- Carries one finger of a robot hand and the linear actuator that bends it; 3200 a year.
- Datum: the finger's pivot. x points along the open finger, y to the gripping side, z along the pivot.
- Palm frame: flat face at y = −2, ending at x = −9. M2 screws come through it at x = −50 and −11.5, z = −0.85, and reach 3 mm in.
- Finger: its cheeks leave z = −5.2 to 5.2 free and swing through 84°. They hold a 2.02 mm pivot pin that turns in this part.
- Link: 1.5 mm thick, running at z = 3.5 to 5, on a fixed 2.02 mm pin 4 mm from the pivot at −20°.
- Actuator: fixed 2.02 mm pin at (−50, 8), in a fork with a 4.1 mm gap. Below z = 3.5 its body comes down to y = 0.8 between x = −45 and −18.
- Load: the actuator pulls toward the finger with 120 N, 160 N at peak. Its line rises to y = 10.5 above the pivot.

The actuator pulls this part's rear lug toward the finger, and the finger pushes back at the pivot, so the pull itself closes inside this part. The grip's moment does not: up to 160 N × 10.5 mm = 1680 N mm goes through the screws into the frame. Over the 38.5 mm between them that moment alone makes 44 N, and an M2 screw holds many times that. What joins lug and pivot is a spine under the actuator, which leaves room for just 2.7 mm of thickness.

At the spine's front end, 160 N acts about 10.4 mm above its middle: 1660 N mm / 10.3 mm³ + 160 N / 23 mm² = 168 MPa, if the rear screw gives no help. The 1.5 mm radius in the corner there adds about a fifth, which makes 200 MPa; a sharp corner would at least double the 168. 7075-T6 carries that with a good margin.

The outline lies in one plane, so it is milled from plate, 8.5 mm wide. That fills the finger's gap beside the link. The rear lug is thinned to 4 mm for the actuator's fork. A cutter that follows the outline cannot leave a sharp inner corner, so all four have a radius of 1.5 mm. The one at the rear lug ends at x = −45.5, 0.5 mm short of the actuator's body, and the one below the pivot stays 4 mm clear of the frame.

The pivot hole is reamed to 2.05 mm so that its pin turns; the other two are 2.00 mm and grip theirs. Between pivot and link pin, 2 mm of metal remains. In front the spine thickens to 5 mm, which gives the second M2 screw a full thread.

CAD program (CadQuery, mm):

```python
"""Knuckle. Carries a finger and its actuator."""

import math
import cadquery as cq

PIN_FIT = 0.03
FRAME_Y = 8
KNUCKLE_Y = 6
KNUCKLE_R = 4.5
KNUCKLE_SCREWS = (-50, -11.5)
SPINE = 2.7
KNUCKLE_CORNER = 1.5  # radius of the outline's inner corners, for the cutter that follows it
TANG_FROM = -5.1
TANG_TO = 3.4
LINK_EYE = 2.3
PIN_HOLE, PIN = 2, 2.02  # oversize pins, so that a standard 2 mm reamer makes the holes that grip them
ANCHOR = (4, -20)
ACTUATOR_PIN = (-50, 8)  # from the knuckle
LUG_W = 4
LUG_R = 3
PITCH = {2: 0.4}


def polar(radius, angle, centre=(0, 0)):
    a = math.radians(angle)
    return centre[0] + radius * math.cos(a), centre[1] + radius * math.sin(a)


def tapped_hole(d, depth):
    """A blind tapped hole that runs along +Y from the origin, with its tap drill's point."""
    core = (d - PITCH[d]) / 2
    drilled = depth + 3 * PITCH[d]
    return (
        cq.Workplane("XY")
        .polyline([(0, 0), (d / 2, 0), (d / 2, depth), (core, depth), (core, drilled), (0, drilled + 0.364 * core)])
        .close()
        .revolve(360, (0, 0), (0, 1))
    )


(x, y), back = ACTUATOR_PIN, KNUCKLE_Y - FRAME_Y
middle = (TANG_FROM + TANG_TO) / 2
thickness = TANG_TO - TANG_FROM
anchor = polar(*ANCHOR)

# the outline of a belt laid round the pivot's eye and the anchor's eye
lean = math.degrees(math.acos((KNUCKLE_R - LINK_EYE) / ANCHOR[0]))
low, high = ANCHOR[1] - lean, ANCHOR[1] + lean
eye = (
    cq.Workplane("XY", origin=(0, 0, TANG_FROM))
    .moveTo(*polar(KNUCKLE_R, low))
    .lineTo(*polar(LINK_EYE, low, anchor))
    .threePointArc(polar(LINK_EYE, ANCHOR[1], anchor), polar(LINK_EYE, high, anchor))
    .lineTo(*polar(KNUCKLE_R, high))
    .threePointArc(polar(KNUCKLE_R, ANCHOR[1] + 180), polar(KNUCKLE_R, low))
    .close()
    .extrude(thickness)
)

# the spine, with the actuator's lug at its end
spine = (
    cq.Workplane("XY", origin=(0, 0, TANG_FROM))
    .moveTo(0, back)
    .lineTo(0, back + 5)
    .lineTo(-14, back + 5)
    .lineTo(-14, back + SPINE)
    .lineTo(x + LUG_R, back + SPINE)
    .lineTo(x + LUG_R, y)
    .threePointArc((x, y + LUG_R), (x - LUG_R, y))
    .lineTo(x - LUG_R, back)
    .close()
    .extrude(thickness)
)
knuckle = eye.union(spine)

# inner corners: at both ends of the spine, and above and below where the pivot's eye begins
inner = (x + LUG_R, back + SPINE), (-14, back + SPINE), (-KNUCKLE_R, back + 5), (-KNUCKLE_R, back)
edges = [
    knuckle.edges("|Z").edges(cq.selectors.NearestToPointSelector((*corner, middle))).val()
    for corner in inner
]
knuckle = knuckle.newObject(edges).fillet(KNUCKLE_CORNER)

# thin the lug on both sides
for z in (LUG_W / 2, -10):
    knuckle = knuckle.cut(
        cq.Workplane("XY", origin=(x, y - LUG_R - 0.5, z))
        .box(10, LUG_R + 5.5, 10 - LUG_W / 2, centered=(True, False, False))
    )

# pin holes: the finger's pin runs, the others are gripped
top = cq.Workplane("XY", origin=(0, 0, TANG_TO))
knuckle = knuckle.copyWorkplane(top).pushPoints([(0, 0)]).hole(round(PIN + PIN_FIT, 2))
knuckle = knuckle.copyWorkplane(top).pushPoints([anchor, ACTUATOR_PIN]).hole(PIN_HOLE)

# screw holes in the back
knuckle = knuckle.cut(tapped_hole(2, 4).translate((KNUCKLE_SCREWS[0], back, middle)))
knuckle = knuckle.cut(
    cq.Workplane("XZ", origin=(KNUCKLE_SCREWS[1], back, middle)).circle(2 / 2).extrude(-5)
)

result = knuckle
```
